- Job: one half of a toy's gearbox housing. It holds the motor and bears two gear axes.
- Datum: output shaft axis on the split plane; y lengthwise, z up, x out from the split.
- Motor: 20.1 mm round, 15.1 mm over flats that face ±x. Its front face is at y = -31, with a 6.15 mm boss; its body runs to y = -56.
- Output hub: 4.88 mm round, turning at 125 rpm, up to 14 N sideways, ending at x = 12.5. A thrust collar stands at x = 9.1.
- Fixed axle: 2 mm, at y = -12, ending at x = 12 or slightly beyond.
- Largest gear: 9.7 mm radius about the datum.
- The tray above locates by 2.8 mm pegs, 2.2 mm long, at y = -21 and 8, from z = 11.5.
- Two 1 mm motor wires pass along the motor's side.
- Other half: its arm hooks behind the motor. It has holes for 2.3 mm pegs at (y, z) = (-28, 8.5) and (14, -8.5), and pilots for 2 mm screws at (-28, -8.5) and (14, 8.5).
- Leg pins sweep past at x = 15.1. One that stands still, 8 mm wide at y = -34 and z = -10, reaches in to x = 11.4.
- The gears should be visible. 20,000 a year.

This half must line up three axes and stay inside the sweep of the leg pins.

- **Material and process:** clear ABS, injection moulded with 1.3 mm walls. All inside features draw from the split.
- **Box:** 48 × 23 × 10.5 mm. Inside it is 20.4 mm high at the split and narrows with the draft, which leaves at least 0.3 mm around the 19.4 mm gear.
- **Output bearing:** a plain 5 mm hole, 3.3 mm long, of which the lead-ins of hole and hub leave 2.7 mm in contact. 14 N / (4.88 × 2.7) = 1.1 MPa, so no separate bearing is needed.
- **Axle seat:** it is 0.7 mm deeper than the axle's nominal end, so a long pin cannot hold the case open. Its boss ends at x = 14, 1.1 mm inside the pins' sweep.
- **Motor:** a half sleeve holds the first 14 mm of the can, with 0.05 mm of room all round. The flats stop it turning, and the other half's arm stops it sliding back.
- **Closing:** two pegs align the other half, and two screws pass through at the opposite corners.
- **Wires:** two lugs on the sleeve leave a 2.2 mm channel for the pair.

The model, in FreeCAD:

```python
"""Near case. Its x, y and z are the brief's y, z and x."""

import math
import FreeCAD as App
import Part
from FreeCAD import Vector

DRAFT, BORE_DRAFT = 1, 0.6
PLAY, END_PLAY = 0.2, 0.15  # room beside the wires, and endways at the motor's front
SNUG = 0.05
LEAD_IN, INSIDE_R = 0.3, 0.5
BOX_M = 0.5
SMALL_TEETH, WHEEL_TEETH = 11, 37  # the first and the last spur stage
AXLE_Y = -BOX_M * (SMALL_TEETH + WHEEL_TEETH) / 2
AXLE_D = 2
AXLE_L = 22
AXLE_FOOT = -10
AXLE_ROOM = 0.7
OUTPUT_GEAR, OUTPUT_HUB_D = (6.3, 8.8, 12.5), 5  # back, wheel's face, hub's end
CASE_FRONT, CASE_REAR, CASE_H, CASE_HALF, CASE_WALL = -31, 17, 23, 10.5, 1.3
CASE_L, CASE_MIDDLE, CASE_INSIDE = CASE_REAR - CASE_FRONT, (CASE_FRONT + CASE_REAR) / 2, CASE_HALF - CASE_WALL
CASE_CORNER, CASE_BLOCK, CASE_BOSS_TOP, CASE_NOSE = 3, 4.8, OUTPUT_GEAR[2], -45
CASE_SCREWS = [(CASE_FRONT + CASE_CORNER, CASE_CORNER - CASE_H / 2), (CASE_REAR - CASE_CORNER, CASE_H / 2 - CASE_CORNER)]
CASE_PEGS = [(y, -z) for y, z in CASE_SCREWS]
SCREW_HOLE_D = 2.2
CASE_PEG_D, CASE_PEG_L = 2.3, 2.5
WIRE_D = 1
WIRE_LUG_Y, WIRE_LUG_L, WIRE_LUG_H = -41, 5, 2.5
MOTOR_D, MOTOR_FLATS, CAN_L, CAP_L = 20.1, 15.1, 20, 5
MOTOR_BOSS_D = 6.15
MOTOR_BACK = CASE_FRONT - CAN_L - CAP_L
TRAY_PEGS = (-21, 8)
TRAY_PEG_D = 3


def slope(angle):
    return math.tan(math.radians(angle))


def upside_down(shape):
    return shape.rotated(Vector(0, 0, 0), Vector(1, 0, 0), 180)


def boss(d, height):
    """A drafted round boss on z = 0."""
    return Part.makeCone(d / 2, d / 2 - height * slope(DRAFT), height)


def outline(length, width, corner_r, z):
    """A centred rectangle at height z, with round corners if corner_r is not 0."""
    x, y = length / 2 - corner_r, width / 2 - corner_r
    corners = [Vector(x, y, z), Vector(-x, y, z), Vector(-x, -y, z), Vector(x, -y, z)]
    if corner_r == 0:
        return Part.makePolygon(corners + corners[:1])
    arcs = [
        Part.ArcOfCircle(Part.Circle(c, Vector(0, 0, 1), corner_r), i * math.pi / 2, (i + 1) * math.pi / 2)
        for i, c in enumerate(corners)
    ]
    edges = []
    for i, arc in enumerate(arcs):
        edges.append(arc.toShape())
        edges.append(Part.LineSegment(arc.EndPoint, arcs[(i + 1) % 4].StartPoint).toShape())
    return Part.Wire(edges)


def pad(length, width, corner_r, height):
    """A drafted block on z = 0, with round corners if corner_r is not 0."""
    inset = height * slope(DRAFT)
    foot = outline(length, width, corner_r, 0)
    top = outline(length - 2 * inset, width - 2 * inset, max(corner_r - inset, 0), height)
    return Part.makeLoft([foot, top], True, True)


def pocket(length, width, depth):
    """The room of a drafted pocket from z = 0 up, with its inside corners rounded."""
    room = pad(length, width, 0, depth)
    return room.makeFillet(INSIDE_R, [e for e in room.Edges if e.CenterOfMass.z > 0.01])


def turned(points):
    """The solid of a closed profile of (r, z) points about the z axis."""
    profile = [Vector(r, 0, z) for r, z in points]
    face = Part.Face(Part.makePolygon(profile + profile[:1]))
    return face.revolve(Vector(0, 0, 0), Vector(0, 0, 1), 360)


def peg(d, length):
    """A straight peg on z = 0, with a lead-in."""
    return turned([(0, 0), (d / 2, 0), (d / 2, length - LEAD_IN), (d / 2 - LEAD_IN, length), (0, length)])


def seat(d, depth, taper=0):
    """The room of a hole from z = 0 down, with a lead-in; it has its size at the bottom."""
    mouth_r = d / 2 + depth * slope(taper)
    return turned([(0, 0), (0, -depth), (d / 2, -depth), (mouth_r, -LEAD_IN), (mouth_r + LEAD_IN, 0)])


def along_motor(r, reach):
    """A cylinder on the motor's axis, reaching both ways from the case's front."""
    rod = Part.makeCylinder(r, 2 * reach).rotated(Vector(0, 0, 0), Vector(0, 1, 0), 90)
    return rod.translated(Vector(CASE_FRONT - reach, 0, 0))


def motor_sleeve(more, front, rear):
    """One side of the motor's section grown by more, from front to rear, with drafted ends."""
    flats = MOTOR_FLATS + 2 * more
    slab = Part.makeBox(4 * CAN_L, 2 * MOTOR_D, flats, Vector(CASE_FRONT - 2 * CAN_L, -MOTOR_D, -flats / 2))
    ends = pad(rear - front, 2 * CASE_H, 0, CASE_HALF).translated(Vector((front + rear) / 2, 0, 0))
    return along_motor(MOTOR_D / 2 + more, 2 * CAN_L).common(slab).common(ends)


def case_body():
    """A case half before it is hollowed; x is the robot's y, and the seam lies on z = 0."""
    nose = motor_sleeve(CASE_WALL, CASE_NOSE, CASE_FRONT + CASE_WALL)
    box = pad(CASE_L, CASE_H, 2, CASE_HALF).translated(Vector(CASE_MIDDLE, 0, 0))
    return nose.fuse(box).removeSplitter()


def case_half():
    """What the two halves share."""
    room = pocket(CASE_L - 2 * CASE_WALL, CASE_H - 2 * CASE_WALL, CASE_INSIDE)
    half = case_body().cut(room.translated(Vector(CASE_MIDDLE, 0, 0)))

    block = upside_down(pad(CASE_BLOCK, CASE_BLOCK, 1, CASE_INSIDE))
    half = half.multiFuse([block.translated(Vector(*p, CASE_INSIDE)) for p in CASE_SCREWS + CASE_PEGS])
    half = half.removeSplitter()

    half = half.cut(motor_sleeve(SNUG, MOTOR_BACK, CASE_FRONT + END_PLAY))
    half = half.cut(along_motor(MOTOR_BOSS_D / 2 + SNUG, 2 * CASE_WALL))
    tray_seat = seat(TRAY_PEG_D, 1.5 * CASE_WALL).rotated(Vector(0, 0, 0), Vector(1, 0, 0), -90)
    for y in TRAY_PEGS:
        half = half.cut(tray_seat.translated(Vector(y, CASE_H / 2, 0)))

    axle_boss = boss(AXLE_D + 2 * CASE_WALL, AXLE_FOOT + AXLE_L + AXLE_ROOM + CASE_WALL - CASE_HALF)
    hub_boss = boss(OUTPUT_HUB_D + 2 * CASE_WALL, CASE_BOSS_TOP - CASE_HALF)
    half = half.multiFuse([
        axle_boss.translated(Vector(AXLE_Y, 0, CASE_HALF)),
        hub_boss.translated(Vector(0, 0, CASE_HALF)),
    ]).removeSplitter()
    hub_seat = upside_down(seat(OUTPUT_HUB_D, CASE_BOSS_TOP - CASE_INSIDE))
    return half.cut(hub_seat.translated(Vector(0, 0, CASE_INSIDE)))


half = case_half()

lug = pad(WIRE_LUG_L, CASE_WALL, 0.4, WIRE_LUG_H)
lug_side = (2 * WIRE_D + CASE_WALL + PLAY) / 2
lugs = [lug.translated(Vector(WIRE_LUG_Y, z, MOTOR_FLATS / 2 + CASE_WALL)) for z in (-lug_side, lug_side)]
case_peg = upside_down(peg(CASE_PEG_D, CASE_PEG_L))
pegs = [case_peg.translated(Vector(*p, 0)) for p in CASE_PEGS]
half = half.multiFuse(lugs + pegs).removeSplitter()

axle_seat = upside_down(seat(AXLE_D, AXLE_FOOT + AXLE_L + AXLE_ROOM - CASE_INSIDE))
half = half.cut(axle_seat.translated(Vector(AXLE_Y, 0, CASE_INSIDE)))
for points, depth in ((CASE_SCREWS, CASE_HALF), (CASE_PEGS, CASE_INSIDE)):
    for p in points:
        half = half.cut(seat(SCREW_HOLE_D, depth, BORE_DRAFT).translated(Vector(*p, CASE_HALF)))

result = half.removeSplitter()
Part.show(result)
```
